- Main body of a 2 kg four-rotor drone; everything fixes to it. 100 a year, dry outdoor use.
- Datum: craft's middle, floor underside; x forward, y left, z up, mm.
- Arm tenons, 21 wide, 11.5 high, 27 long, undersides at z 3: enter at (126,±63), running 14° rearward, and (−122,±61), 17° forward. Two M3 each, 19 in, 13.4 apart.
- Canopy: inside 292 x 108, 129 over the arms, 3° draft; M2.5 at x ±91, z 7.
- Deck: M3 at x −7/44/95, y ±42, z 23.
- Belly below: M3 at x −135/−78/−18, y ±44.5.
- Gimbal plate below: M3 at (60,9), (89,−41), (138,−22).
- Power board: M2.5 at (±29.5,±8.5), z 6.
- Speed controllers, 28 x 15 x 7: (±72,±22). Fan, 25 square: (76,0).
- Satellite receiver: (−116,0). Gimbal controller: (116,0).
- Control receiver and telemetry radio, 32 x 15 x 7: (18,±39). Buzzer, 12 across: (81,41).
- Through the floor: arming switch, 7 across, (55,40); lamp, 5 across, (67,42); grommet for the gimbal's leads, 12 mm hole, (45,1); battery socket, x −9 to 6, y ±11; belly door's latch, (−138,0).
- Gimbal damper heads, 8 across, up to z 2.3: (72,18), (77,−44), (117,−30), (130,−30).
- Battery top: z −1.4. Camera corner rises to z 6 at (118,7).
- Landing: 67 N up on each arm, up to 99 outside its socket.

Four arms each bring up to 67 N × 99 mm = 6.6 N m into a shallow tray, so the sockets and what joins them set the shape. I print it in nylon powder, floor down, so the layers run along the body. One piece can then hold sockets, posts, ducts and rails, with no tool for 100 a year.

Floor and walls are 2 mm. Each socket is 21.6 mm wide, 0.3 mm of play a side, with 2.2 mm walls. Cross ribs join left and right sockets. The rear one is 4 mm thick because two air slots pierce it; the front one is 2.2 mm. Gussets carry the side walls into the sockets, and a 2.5 mm lip stiffens the walls' tops between them.

Posts and bosses take brass inserts, so the screws can be undone often. Speed controllers sit on saddles with tunnels for cable ties, over slots that let air in. Rails under the floor hold the battery down, and a hollow in the nose clears the swinging camera.

The model, in build123d:

```python
"""Chassis. The origin lies on the ground under the craft's middle, so z here is the brief's z plus 105."""

import functools
import math
from build123d import *

FRONT_MOTOR, FRONT_SWEEP, FRONT_SPAN = (150, 159), 14, 99
REAR_MOTOR, REAR_SWEEP, REAR_SPAN = (-148, 147), -17, 90
FIT = 0.3  # play a side between printed pieces
RIM_Z = 105
CANOPY_WALL, DRAFT = 1.3, 3
BAND_Y, NOSE_X, TAIL_X = 55.5, 148, -147
FRONT_EAR, REAR_EAR = (-15.5, 18), (-23, 18.5)  # each ear's face, behind and ahead of its arm's middle
FRONT_EAR_ROOT, REAR_EAR_ROOT = 106, -95  # where the ears leave the band
EAR_R = 5
EAR_COVE = 2
SIDE_SCREW_X, SIDE_SCREW_Z = 91, 112
OUTLET, OUTLETS, OUTLET_PITCH, OUTLET_Z = (10, 4), 10, 7, 114.5  # the cooling air leaves through slots in the tail
ARM_Z = 108
ARM_W = 21
TENON_H = 11.5
TENON_L = 27
TENON_SCREW = (19, 6.7)  # from the canopy inward, and to each side
DUCT_D = 6
BELLY_Z = 65
BELLY_REAR = (-133, -140)
BELLY_SCREW_X, BELLY_SCREW_Y = (-135, -78, -18), 44.5
LATCH_Z = 92
TONGUE = (16, 8, 2.5)
TONGUE_HUB = (12, 4)
CELL, CELLS, CELL_PLAY, CELL_SWELL = (102, 76, 8), 4, 0.5, 2  # pouch cells of 6.2 Ah at 370 Wh a litre; room beside the stack, and over it
PACK_WALL = 1
BATTERY = (*[size + 2 * (CELL_PLAY + PACK_WALL) for size in CELL[:2]], CELLS * CELL[2] + CELL_SWELL + 2 * PACK_WALL)  # the case round the cells
BATTERY_X, BATTERY_Z = -13, 67.6  # where its nose begins, and its underside
BATTERY_LIFT = 0.4
RAIL_W, RAIL_Y, RAIL_LEAD = 3, 31, (10, 3)  # the rails over the battery: width, and place to each side; their lead-in, of which only the length, 10, is used here
CONTACT = (9, 2, 7)
DOCK = (6, 22)
DOCK_X = 3
FLOOR_T, CHASSIS_WALL, CHASSIS_TOP, CANOPY_GAP = 2, 2, 121.7, 0.5
FLOOR_Z = RIM_Z + FLOOR_T
SOCKET_WALL, CROSS_RIBS, GUSSET, FLOOR_RIB_Y = 2.2, (134, -128), (36, 5), 23.5
REAR_RIB_T, WALL_LIP = 4, 2.5  # the slotted rear rib's thickness; the height of the lip inside each side wall's top
BOSS_D, SMALL_BOSS_D = 8, 6
DECK_Z = 128
DECK_Y = 47
DECK_POSTS = [(x, y) for x in (-7, 44, 95) for y in (-42, 42)]
VIDEO_X = 76  # the video transmitter, and the fan under it
FAN = (25, 10)
FAN_PITCH = 20
FAN_Z, INLET_D, INLET_BAR = 121, 22, (1.2, 5.5)  # top of the fan's duct; its inlet in the floor, and the bars across it
BOARD = (68, 58)
BOARD_Z = 111
BOARD_HOLES = [(x, y) for x in (-29.5, 29.5) for y in (-8.5, 8.5)]
ESC, ESC_X, ESC_Y = (28, 15, 7), 72, 22
RADIO_X = 18
RADIO_Y = 39
TIE_W = 2.5
SADDLE_H = 3
TUNNEL_H = 1.6
GPS_X = -116
GPS_Z = 125
GPS_HOLES = [(-12, -8), (12, 8)]
STEER_X = 116
STEER_Z = 119
STEER_HOLES = [(11.5, -11.5), (11.5, 11.5), (-11.5, 11.5), (-11.5, -11.5)]
RELIEF_AT, RELIEF, RELIEF_SLOPE = (118, 7), (32, 24, 8), 30  # the camera frame's corner swings into this hollow at full roll and full look-up
SWITCH_AT, LAMP_AT, BUZZER_AT, GROMMET_AT = (55, 40), (67, 42), (81, 41), (45, 1)
SWITCH_D, LAMP_D, BUZZER, GROMMET = 7, 5, (12, 8), (12, 6, 16, 1.8)  # grommet: hole, which passes the plugs; bore, flange, its thickness
DAMPER_LIP = (8, 1.5)
DAMPERS = [(72, 18), (77, -44), (117, -30), (130, -30)]  # their middle lies over the gimbal's centre of mass, and the camera swings beside them
PLATE_SCREWS = [(60, 9), (89, -41), (138, -22)]  # a driver reaches them past the lower plate, the link and the camera
PIN_HEAD = (8, 0.8)
UP = (Align.CENTER, Align.CENTER, Align.MIN)
DOWN = (Align.CENTER, Align.CENTER, Align.MAX)
INSERTS = {3: (4, 6), 2.5: (3.5, 4), 2: (3, 4)}  # thread: diameter of the insert's hole, a little under its knurl, and the insert's length
CLEAR = {3: 3.4, 2.5: 2.9, 2: 2.4}  # clearance holes


def tan(degrees):
    return math.tan(math.radians(degrees))


def arm_place(front, side):
    """An arm's own frame in the craft; side is 1 on the left and -1 on the right."""
    (x, y), sweep = (FRONT_MOTOR, FRONT_SWEEP) if front else (REAR_MOTOR, REAR_SWEEP)
    return Location((x, side * y, ARM_Z), (0, 0, -side * (90 + sweep)))


CORNERS = [(True, -1), (True, 1), (False, 1), (False, -1)]  # front right, front left, rear left, rear right
ARMS = [arm_place(*corner) for corner in CORNERS]
SPANS = [FRONT_SPAN if front else REAR_SPAN for front, _ in CORNERS]
ROOTS = [arm * Pos(span, 0, 0) for arm, span in zip(ARMS, SPANS)]


def spot(place, *point):
    """A point of a placed piece, in the craft."""
    return (place * Pos(*point)).position


@functools.cache
def body_plan(inset):
    """The body from above at the rim, with the four ears, drawn in by inset."""
    def ear(root, along):
        p = spot(root, 0, along, 0)
        return p.X, p.Y
    left = [ear(ROOTS[1], FRONT_EAR[1]), ear(ROOTS[1], FRONT_EAR[0]), (FRONT_EAR_ROOT, BAND_Y), (REAR_EAR_ROOT, BAND_Y), ear(ROOTS[2], REAR_EAR[1]), ear(ROOTS[2], REAR_EAR[0])]
    with BuildSketch() as plan:
        Polygon((NOSE_X, 0), *left, (TAIL_X, 0), *[(x, -y) for x, y in left[::-1]], align=None)
        if inset:
            offset(amount=-inset, kind=Kind.INTERSECTION)
        middle = [v for v in plan.vertices() if abs(v.Y) < 1]
        coves = [v for v in plan.vertices() if REAR_EAR_ROOT - 3 < v.X < FRONT_EAR_ROOT + 3 and abs(abs(v.Y) - BAND_Y + inset) < 0.01]
        ears = [v for v in plan.vertices() if v not in middle and v not in coves]
        fillet(ears, EAR_R - inset)
        fillet([v for v in plan.vertices() if any(v.distance_to(c) < 0.01 for c in coves)], EAR_COVE + inset)
        fillet([v for v in plan.vertices() if abs(v.Y) < 0.01], 20 * EAR_R - inset)
    return plan.sketch


@functools.cache
def skirt_block(inset, top, bottom=RIM_Z):
    """The body's plan, drawn upward with the canopy's draft."""
    with BuildPart() as block:
        loft([Pos(0, 0, z) * body_plan(inset + (z - RIM_Z) * tan(DRAFT)) for z in (bottom, top)], ruled=True)
    return block.part


def side_screw_places():
    """The canopy's four screws: origin on the outer skin, z out of it."""
    y = BAND_Y - (SIDE_SCREW_Z - RIM_Z) * tan(DRAFT)
    return [Location((x * SIDE_SCREW_X, side * y, SIDE_SCREW_Z), (-side * (90 - DRAFT), 0, 0)) for side in (-1, 1) for x in (1, -1)]


def outlet_slots():
    """The air slots behind the tail, seen along x."""
    with BuildSketch(Plane.YZ.offset(TAIL_X - 1)) as slots:
        with Locations((0, OUTLET_Z)), GridLocations(OUTLET_PITCH, 0, OUTLETS, 1):
            SlotOverall(*OUTLET, rotation=90)
    return slots.sketch


BELLY_H = RIM_Z - BELLY_Z
REAR_SLOPE = math.degrees(math.atan((BELLY_REAR[0] - BELLY_REAR[1]) / BELLY_H))
DOOR_PLACE = Location((BELLY_REAR[0] - (LATCH_Z - BELLY_Z) * tan(REAR_SLOPE), 0, LATCH_Z), (0, -90 - REAR_SLOPE, 0))  # on the latch's axis in the belly's end, x up, z out of it
BELLY_SCREWS = [(x, y * BELLY_SCREW_Y) for x in BELLY_SCREW_X for y in (-1, 1)]
SADDLE_Z = FLOOR_Z + SADDLE_H
ESCS = [Location((ESC_X if front else -ESC_X, side * ESC_Y, SADDLE_Z), (0, 0, 0 if front else 180)) for front, side in CORNERS]  # +x toward the arm
RADIOS = [Pos(RADIO_X, side * RADIO_Y, SADDLE_Z) for side in (1, -1)]  # control receiver, telemetry radio
FAN_SCREWS = [(VIDEO_X + way * FAN_PITCH / 2, way * FAN_PITCH / 2) for way in (-1, 1)]
GPS_SCREWS = [(GPS_X + x, y) for x, y in GPS_HOLES]
STEER_SCREWS = [(STEER_X + x, y) for x, y in STEER_HOLES]
TENON_SCREWS = [root * Pos(TENON_SCREW[0], y * TENON_SCREW[1]) for root in ROOTS for y in (-1, 1)]

inset, socket_w = CANOPY_WALL + CANOPY_GAP, ARM_W + 2 * FIT
outside, room, side_screws = skirt_block(inset, CHASSIS_TOP), skirt_block(inset + CHASSIS_WALL, CHASSIS_TOP + 1, FLOOR_Z), side_screw_places()
outlets, rail_z = outlet_slots(), BATTERY_Z + BATTERY[2] + BATTERY_LIFT
with BuildPart() as chassis:
    add(outside)
    add(room, mode=Mode.SUBTRACT)
    extrude(outlets, amount=10, dir=(1, 0, 0), mode=Mode.SUBTRACT)
    with Locations(*[root * Pos(0, 0, RIM_Z - ARM_Z) for root in ROOTS]):  # arm sockets
        Box(TENON_L + SOCKET_WALL, socket_w + 2 * SOCKET_WALL, CHASSIS_TOP - RIM_Z, align=(Align.MIN, Align.CENTER, Align.MIN))
    for x, thick in zip(CROSS_RIBS, (SOCKET_WALL, REAR_RIB_T)):  # ribs from socket to socket
        with Locations((x, 0, FLOOR_Z)):
            Box(thick, 2 * DECK_Y, CHASSIS_TOP - FLOOR_Z - 1, align=UP)
    with BuildSketch(Plane.YZ.offset(CROSS_RIBS[1])):  # the air passes the rear one
        with Locations((0, OUTLET_Z)), GridLocations(42, 0, 2, 1):
            SlotOverall(18, 7)
    extrude(amount=REAR_RIB_T / 2, both=True, mode=Mode.SUBTRACT)
    with Locations(*[(x, side * (BAND_Y - inset), FLOOR_Z) for x in (FRONT_EAR_ROOT + 2, REAR_EAR_ROOT - 2) for side in (-1, 1)]):  # the side walls run on into the sockets
        Box(GUSSET[0], 2 * GUSSET[1], CHASSIS_TOP - FLOOR_Z, align=UP)
    with Locations(*[((FRONT_EAR_ROOT + REAR_EAR_ROOT) / 2, side * (BAND_Y - inset), CHASSIS_TOP) for side in (-1, 1)]):  # a lip stiffens each side wall's top, from gusset to gusset
        Box(FRONT_EAR_ROOT - REAR_EAR_ROOT, 2 * GUSSET[1], WALL_LIP, align=DOWN)
    with Locations(*[(x, y + math.copysign(BOSS_D, y), FLOOR_Z) for x, y in DECK_POSTS]):  # webs from the deck's posts to the walls
        Box(2 * CHASSIS_WALL, 2 * BOSS_D, CHASSIS_TOP - FLOOR_Z, align=UP)
    add(outside, mode=Mode.INTERSECT)
    with Locations(*ROOTS):
        with Locations((TENON_L, 0, 0)):
            Box(TENON_L + 5, socket_w, TENON_H + FIT, align=(Align.MAX, Align.CENTER, Align.MIN), mode=Mode.SUBTRACT)
        with Locations((TENON_L, 0, 0.6)):  # window for the wires
            Box(3 * SOCKET_WALL, 2 * DUCT_D, DUCT_D + 2.5, align=UP, mode=Mode.SUBTRACT)
    with Locations(*[place * Pos(0, 0, -CANOPY_WALL) for place in side_screws]):
        Cylinder(BOSS_D / 2 - 0.5, INSERTS[2.5][1] + 3, align=DOWN)
        Cylinder(INSERTS[2.5][0] / 2, INSERTS[2.5][1] + 1.5, align=DOWN, mode=Mode.SUBTRACT)
    with BuildSketch(Plane.XY.offset(FLOOR_Z)):
        with Locations(RELIEF_AT):
            Rectangle(RELIEF[0] + CHASSIS_WALL, RELIEF[1] + CHASSIS_WALL)
    extrude(amount=RELIEF[2], taper=RELIEF_SLOPE)
    with Locations((VIDEO_X, 0, FLOOR_Z)):  # the fan's duct
        Cylinder(FAN[0] / 2, FAN_Z - FLOOR_Z, align=UP)
    for places, thread, top in ((DECK_POSTS, 3, DECK_Z), (BOARD_HOLES, 2.5, BOARD_Z), (FAN_SCREWS, 2.5, FAN_Z), (GPS_SCREWS, 2, GPS_Z), (STEER_SCREWS, 2, STEER_Z)):  # posts with inserts
        with Locations(*[(x, y, top) for x, y in places]):
            Cylinder((BOSS_D if thread > 2 else SMALL_BOSS_D) / 2, top - FLOOR_Z, align=DOWN)
            Cylinder(INSERTS[thread][0] / 2, INSERTS[thread][1] + 1, align=DOWN, mode=Mode.SUBTRACT)
    with BuildSketch(Plane.XY.offset(RIM_Z)):
        with Locations(RELIEF_AT):
            Rectangle(*RELIEF[:2])
    extrude(amount=RELIEF[2], taper=RELIEF_SLOPE, mode=Mode.SUBTRACT)
    with Locations(*[(x, y, RIM_Z) for x, y in PLATE_SCREWS]):  # bosses with inserts from below
        Cylinder(BOSS_D / 2, INSERTS[3][1] + 1, align=UP)
        Cylinder(INSERTS[3][0] / 2, INSERTS[3][1] + 1, align=UP, mode=Mode.SUBTRACT)
    with Locations((VIDEO_X, 0, FLOOR_Z)):
        Cylinder(INLET_D / 2, FAN_Z - FLOOR_Z, align=UP, mode=Mode.SUBTRACT)
    with BuildSketch(Plane.XY.offset(RIM_Z)):  # the inlet, barred against fingers and grass
        with Locations((VIDEO_X, 0)):
            Circle(INLET_D / 2)
            with GridLocations(0, INLET_BAR[1], 1, 3):
                Rectangle(INLET_D, INLET_BAR[0], mode=Mode.SUBTRACT)
    extrude(amount=FLOOR_T, mode=Mode.SUBTRACT)
    with Locations(*[(0, y * FLOOR_RIB_Y, FLOOR_Z) for y in (-1, 1)]):  # ribs beside the battery socket's window
        Box(BOARD[0] - 12, RAIL_W, SADDLE_H - 0.5, align=UP)
    with BuildSketch(*[Plane.XZ.offset(y * RAIL_Y) for y in (-1, 1)]):  # rails that hold the battery down
        Polygon((BELLY_REAR[0], RIM_Z), (BELLY_REAR[0] + RAIL_LEAD[0], rail_z), (BATTERY_X, rail_z), (BATTERY_X, RIM_Z), align=None)
    extrude(amount=RAIL_W / 2, both=True)
    with Locations(DOOR_PLACE * Pos(TONGUE[0], -TONGUE[1] / 2 - 1, TONGUE[2] - TONGUE_HUB[1] + FIT / 2)):  # slot for the door's latch
        Box(TONGUE[0] - 4, TONGUE[0] + 2, TONGUE[2] + 1, align=(Align.CENTER, Align.MIN, Align.MAX), mode=Mode.SUBTRACT)
    with Locations(*ESCS, *RADIOS):  # saddles, each with a tunnel for its tie
        Box(3 * TIE_W + 1, ESC[1], SADDLE_H, align=DOWN)
        with GridLocations(ESC[0] - 3, 0, 2, 1):
            Box(2, ESC[1], SADDLE_H, align=DOWN)
        with Locations((0, 0, -SADDLE_H)):
            Box(TIE_W + 1, ESC[1], TUNNEL_H, align=UP, mode=Mode.SUBTRACT)
    with Locations(*[(x, y, RIM_Z) for x, y in DAMPERS]):  # room for the heads of the dampers and their pins
        Cylinder(DAMPER_LIP[0] / 2 + 0.5, DAMPER_LIP[1] + PIN_HEAD[1] + FIT, align=UP, mode=Mode.SUBTRACT)
    with Locations((*BUZZER_AT, FLOOR_Z)):
        Cylinder(BUZZER[0] / 2 + 1.7, 3, align=UP)
        Cylinder(BUZZER[0] / 2 + FIT, 3, align=UP, mode=Mode.SUBTRACT)
    with BuildSketch(Plane.XY.offset(RIM_Z)):  # all that goes through the floor
        with Locations(*BELLY_SCREWS, *[(p.position.X, p.position.Y) for p in TENON_SCREWS]):
            Circle(CLEAR[3] / 2)
        for place, d in ((SWITCH_AT, SWITCH_D + 2 * FIT), (LAMP_AT, LAMP_D + FIT), (BUZZER_AT, 3), (GROMMET_AT, GROMMET[0])):
            with Locations(place):
                Circle(d / 2)
        with Locations((DOCK_X - CONTACT[0] / 2, 0)):  # the battery socket comes through here, with the power board
            RectangleRounded(DOCK[0] + CONTACT[0] + 2, DOCK[1] + 2, 1)
        with Locations(*[(p.position.X, p.position.Y) for p in ESCS]), GridLocations(ESC[0] / 2 + 1.5, 0, 2, 1):  # air for the speed controllers
            SlotOverall(ESC[1] - 3, 4, rotation=90)
        with Locations((34, 0), (-46, 0)), GridLocations(0, 36, 1, 2):
            SlotOverall(16, 5, rotation=90)
        with Locations((-76, 0)):
            RectangleRounded(56, 16, 4)
    extrude(amount=ARM_Z - RIM_Z, mode=Mode.SUBTRACT)

result = chassis.part
```
